- The smallest gear of a servo, fixed on the motor's shaft.
- Shaft: 2.0 across up to a shoulder, which is z 0. Above it a tip 1.5 across and 3.5 long has a flat 0.15 deep.
- Mates with a 74-tooth wheel, module 0.3, 20°, shift −0.5, axis 12.6 away, face at z 1.3 to 3.1. Ratio 10:74.
- Turns inside a 6.0 bore whose roof is at z 4.0.
- Torque up to 0.06 N m at stall, in both directions; 30,600 rpm unloaded.
- The motor's bearings must not be hammered when it is fitted.
- Greased, closed room.
- 1,500 needed each year.

Ten teeth at module 0.3 would be undercut, so I shift them by +0.5. The tips come to 3.87 across and the root to 2.55. Round the 1.5 shaft tip that leaves about 0.5 of wall; on the full 2.0 shaft it would be under 0.3.

This gear makes the most turns of the train, so it is 16MnCr5, case-hardened. It is turned, broached for the flat and hobbed before hardening, and its ends are ground afterwards.

The bore is 1.52 with a matching flat. It slides on by hand with retaining compound, so no press force reaches the motor's bearings. Even without the flat, 0.06 N m puts only 80 N on 16 mm² of bond, about 5 MPa. The flat backs it up.

At 3.5 long the pinion covers the whole tip and overlaps the wheel's face at both ends, with 0.5 left under the roof.

The part in CadQuery (millimetres):

```python
"""Motor pinion."""

from math import acos, cos, pi, radians, sin, sqrt, tan
import cadquery as cq

MESH_1 = (0.3, 10, 74, 0.06)
PRESSURE_ANGLE, SHIFT, PINION_ADDENDUM = 20, 0.5, 0.95


def pinion_d(mesh):
    return mesh[0] * (mesh[1] + 2 * (PINION_ADDENDUM + SHIFT))


BOND_PLAY = 0.02
PROUD, TOOTH_CHAMFER = 0.2, 0.2  # the tooth outline is drawn PROUD / 2 wider across than the blank, which trims the tips
MOTOR_PINION_L = 3.5
MOTOR_TIP_D = 1.5
MOTOR_FLAT = 0.15


def polar(r, angle):
    return r * cos(angle), r * sin(angle)


def involute(module, teeth, shift, r, backlash=0):
    """The angle from a tooth's middle to its flank, at a radius."""
    alpha, pitch_d = radians(PRESSURE_ANGLE), module * teeth
    roll = acos(min(1, pitch_d * cos(alpha) / (2 * r)))
    return (module * (pi / 2 + 2 * shift * tan(alpha)) - backlash) / pitch_d + tan(alpha) - alpha - tan(roll) + roll


def toothed(module, teeth, shift, tip_d, backlash=0, play=0):
    """An involute outline with round roots and a tooth on +x; play is added to its flanks and roots."""
    step, tip_r, root_r = 2 * pi / teeth, tip_d / 2, module * (teeth / 2 - 1.25 + shift) + play
    start_r = max(module * teeth / 2 * cos(radians(PRESSURE_ANGLE)), root_r + 0.3 * module)
    flank = [(r, involute(module, teeth, shift, r, backlash) + play / r) for r in (start_r, (start_r + tip_r) / 2, tip_r)]
    outline = cq.Workplane("XY").moveTo(*polar(start_r, -flank[0][1]))
    for middle in (k * step for k in range(teeth)):
        rise, fall = ([polar(r, middle + way * a) for r, a in flank] for way in (-1, 1))
        outline = (
            outline.threePointArc(rise[1], rise[2])
            .threePointArc(polar(tip_r, middle), fall[2])
            .threePointArc(fall[1], fall[0])
            .threePointArc(polar(root_r, middle + step / 2), polar(start_r, middle + step - flank[0][1]))
        )
    return outline.close()


def flatted(play=0):
    """The section of the motor's shaft at its tip."""
    r = (MOTOR_TIP_D + play) / 2
    x = r - MOTOR_FLAT
    y = sqrt(r**2 - x**2)
    return cq.Workplane("XY").moveTo(x, -y).lineTo(x, y).threePointArc((-r, 0), (x, -y)).close()


def turned(profile):
    """A solid of revolution about z from (radius, z) corners."""
    return cq.Workplane("XZ").polyline(profile).close().revolve(360, (0, 0, 0), (0, 1, 0))


def pinion_profile(mesh, length, seat_d=0, seat_l=0):
    """The outer (radius, z) corners of a pinion blank, from z = 0 up; with seat_l = 0, as here, it has no seat for a wheel."""
    r, c = pinion_d(mesh) / 2, TOOTH_CHAMFER
    foot = [(seat_d / 2 - c, 0), (seat_d / 2, c), (seat_d / 2, seat_l), (r, seat_l)] if seat_l else [(r - c, 0), (r, c)]
    return foot + [(r, length - c), (r - c, length)]


mesh = MESH_1
length = MOTOR_PINION_L
bore = flatted(BOND_PLAY)
seat_d = 0
seat_l = 0

blank = turned([(0, 0), *pinion_profile(mesh, length, seat_d, seat_l), (0, length)])
teeth = toothed(mesh[0], mesh[1], SHIFT, pinion_d(mesh) + PROUD / 2)

result = blank.intersect(teeth.extrude(length)).cut(bore.extrude(length))
```
